- Trims eight RJ45 ports on a rack panel's face, carries their dust flaps and shows their labels.
- 60,000 a year; indoors.
- Datum: panel's front face, bottom edge, bank's centre; y back, z up (mm). The next bank is 141.4 away; the panel is 43.7 high.
- Plate: 1.5 thick, slots 4.6 x 2.1 at x ±42, z 8.6 and 35.1.
- Jacks: 16.8 apart, mouths 12 wide, z 17.1 to 27.7, just behind the plate's front.
- Flaps: 16.2 wide, pivot at y -0.7, z 14.4. Pins are 1.3 in diameter and 10.4 over both ends, with a tongue 8 wide and 1.3 thick between them. They swing 130° forward. Shut, beads of 1.3 on their spring arms stand 7 either side of the port's centre, 13.1 above the pivot, and need a catch of about 0.35.
- Labels: card and film, 135.6 x 6.1, together 0.4 thick, one strip above the ports and one below, changed from the front.

Hooks, pin pockets and lips in one piece call for a moulding. I choose flame-retardant ABS, which snaps without breaking. The plate is 2 mm thick, 141.2 x 36.3 mm, with one opening 134.4 mm wide for all eight ports.

The snap hooks have only 3.5 mm of length. Bent by themselves to pass the slot's edge by 0.6 mm, they would strain by 1.5 x 1.2 x 0.6 / 3.5² = 9%. So each stands on a beam 18 mm long between two slits, which bends instead: 12 x 1.2 x 0.6 / 18² = 2.7%. The slits lie behind the labels.

The labels sit in recesses 0.9 mm deep. Their ends spring under lips with a 0.5 mm gap. The 0.15 mm left above and below a strip is too little for a fingernail, so each recess has a notch, 5 x 1.4 mm, which widens the gap to 0.85 mm. The upper one's is centred on its top edge at z 38.05, the lower one's on its bottom edge at z 5.65.

Each flap's pins snap from the rear through a 1.2 mm mouth into 1.5 mm pockets. A slope below the pivot stops the tongue at 130°. Nine ridges, 0.4 mm high, hang between the ports, so that each inner one catches the beads of two neighbours.

The model, in FreeCAD:

```python
"""Frame."""

from math import cos, radians, sin, tan
import FreeCAD as App
import Part
from FreeCAD import Vector

BANK_PITCH, PORT_PITCH = 141.4, 16.8
BANK_PORTS = [(k - 3.5) * PORT_PITCH for k in range(8)]
ROW_W = 8 * PORT_PITCH
PANEL_H = 43.7
CHASSIS_T = 1.5
MID = PANEL_H / 2
FRAME_W, FRAME_H, FRAME_T, FRAME_R, FRAME_EDGE_R = BANK_PITCH - 0.2, 36.3, 2, 2, 1.2
OPENING = (15.9, 28.2)
LABEL_Z, LABEL_H, LABEL_DEPTH, NAIL_NOTCH = 13, 6.4, 0.9, (5, 1.4)
LABEL_TUCK, LABEL_GAP = 0.8, 0.5
HOOK_X, HOOK_Z, HOOK_W, HOOK_T, HOOK_BEAM = 42, 13.6, 4, 1.2, 18
BARB, BARB_Y, HOOK_L, BEAM_SLOT = 0.7, CHASSIS_T + 0.25, 3.5, 1
PIVOT_Y, PIVOT_Z, FLAP_SWING = -0.7, 14.4, 130
FLAP_T = 1.3
TONGUE_W, PLAY = 8, 0.1
PIN_L, PIN_MOUTH = 1.2, 1.2  # the pins snap into their pockets
RIDGE, RIDGE_W = [(-FRAME_T, 0), (-FRAME_T, -0.1), (-1.5, -0.4), (-0.8, 0)], 4.4
RIDGES = [(k - 4) * PORT_PITCH for k in range(9)]


def block(x, z, w, h, y, depth):
    """A box centred on x and on z above the middle, from y towards the front."""
    return Part.makeBox(w, depth, h, Vector(x - w / 2, y - depth, MID + z - h / 2))


def prism(points, x, half):
    """An outline of (y, z) points, extruded by half to each side of x."""
    corners = [Vector(x - half, y, z) for y, z in points]
    return Part.Face(Part.makePolygon(corners + corners[:1])).extrude(Vector(2 * half, 0, 0))


def slot(z, length, width, y, depth):
    """A round-ended slot along x, from y towards the front."""
    a, r, z = (length - width) / 2, width / 2, MID + z
    outline = Part.Wire([
        Part.LineSegment(Vector(-a, y, z - r), Vector(a, y, z - r)).toShape(),
        Part.Arc(Vector(a, y, z - r), Vector(a + r, y, z), Vector(a, y, z + r)).toShape(),
        Part.LineSegment(Vector(a, y, z + r), Vector(-a, y, z + r)).toShape(),
        Part.Arc(Vector(-a, y, z + r), Vector(-a - r, y, z), Vector(-a, y, z - r)).toShape(),
    ])
    return Part.Face(outline).extrude(Vector(0, -depth, 0))


swing, reach = radians(FLAP_SWING), FLAP_T / 2 + PLAY
floor = LABEL_DEPTH - FRAME_T


def on_stop(v):  # the open flap's tongue lies on this slope
    return -(FLAP_T / 2 * cos(swing) + (v + FLAP_T / 2 * sin(swing)) * tan(swing)) + PIVOT_Y, PIVOT_Z + v


frame = block(0, 0, FRAME_W, FRAME_H, 0, FRAME_T)
frame = frame.makeFillet(FRAME_R, [e for e in frame.Edges if e.BoundBox.YLength > FRAME_T / 2])
front_face = min(frame.Faces, key=lambda f: f.CenterOfMass.y)
frame = frame.makeFillet(FRAME_EDGE_R, front_face.Edges)

# Port opening; windows under the label lips; slits beside the hooks' beams
opening = block(0, sum(OPENING) / 2 - MID, ROW_W, OPENING[1] - OPENING[0], 0, FRAME_T)
slits = [
    block(x, z + dz, HOOK_BEAM, BEAM_SLOT, 0, FRAME_T)
    for x in (-HOOK_X, HOOK_X)
    for z in (-HOOK_Z, HOOK_Z)
    for dz in (-(HOOK_T + BEAM_SLOT) / 2, (HOOK_T + BEAM_SLOT) / 2)
]
windows = [
    block(x, z, LABEL_TUCK, LABEL_H, 0, LABEL_GAP - floor)
    for x in (-(ROW_W + LABEL_TUCK) / 2, (ROW_W + LABEL_TUCK) / 2)
    for z in (-LABEL_Z, LABEL_Z)
]
for tool in [opening] + slits + windows:
    frame = frame.cut(tool)

# Recesses for the strips, each with a notch for a fingernail at its outer edge
recesses = [block(0, z, ROW_W, LABEL_H, floor, LABEL_DEPTH) for z in (-LABEL_Z, LABEL_Z)]
notches = [
    slot(z, *NAIL_NOTCH, floor, LABEL_DEPTH)
    for z in (-LABEL_Z - LABEL_H / 2, LABEL_Z + LABEL_H / 2)
]
for tool in recesses + notches:
    frame = frame.cut(tool)

# Seats for the flaps: a slot for each tongue, pin pockets with a narrow mouth at the rear, and the ridges
seat = [(0, OPENING[0]), (0, PIVOT_Z - reach), on_stop(-reach), on_stop(-3), (on_stop(-3)[0], OPENING[0])]
pocket_l = TONGUE_W / 2 + PIN_L + 2 * PLAY
for x in BANK_PORTS:
    tongue = prism(seat, x, TONGUE_W / 2 + 2 * PLAY)
    pivot = Vector(x - pocket_l, PIVOT_Y, PIVOT_Z)
    pocket = Part.makeCylinder(reach, 2 * pocket_l, pivot, Vector(1, 0, 0))
    pocket.rotate(pivot, Vector(1, 0, 0), -90)  # the seam lies in the open mouth
    mouth = Part.makeBox(
        2 * pocket_l, -PIVOT_Y, PIN_MOUTH, Vector(x - pocket_l, PIVOT_Y, PIVOT_Z - PIN_MOUTH / 2)
    )
    frame = frame.cut(tongue).cut(pocket).cut(mouth)
for x in RIDGES:
    frame = frame.fuse(prism([(y, OPENING[1] + z) for y, z in RIDGE], x, RIDGE_W / 2))

# Snap hooks
hook = [(0, -HOOK_T / 2), (HOOK_L, -HOOK_T / 2), (HOOK_L, HOOK_T / 2 - 0.2), (BARB_Y + 0.2, HOOK_T / 2 + BARB),
        (BARB_Y, HOOK_T / 2 + BARB), (BARB_Y, HOOK_T / 2), (0, HOOK_T / 2)]
for x in (-HOOK_X, HOOK_X):
    for side in (-1, 1):
        frame = frame.fuse(prism([(y, MID + side * (HOOK_Z + z)) for y, z in hook], x, HOOK_W / 2))

result = frame.removeSplitter()
Part.show(result)
```
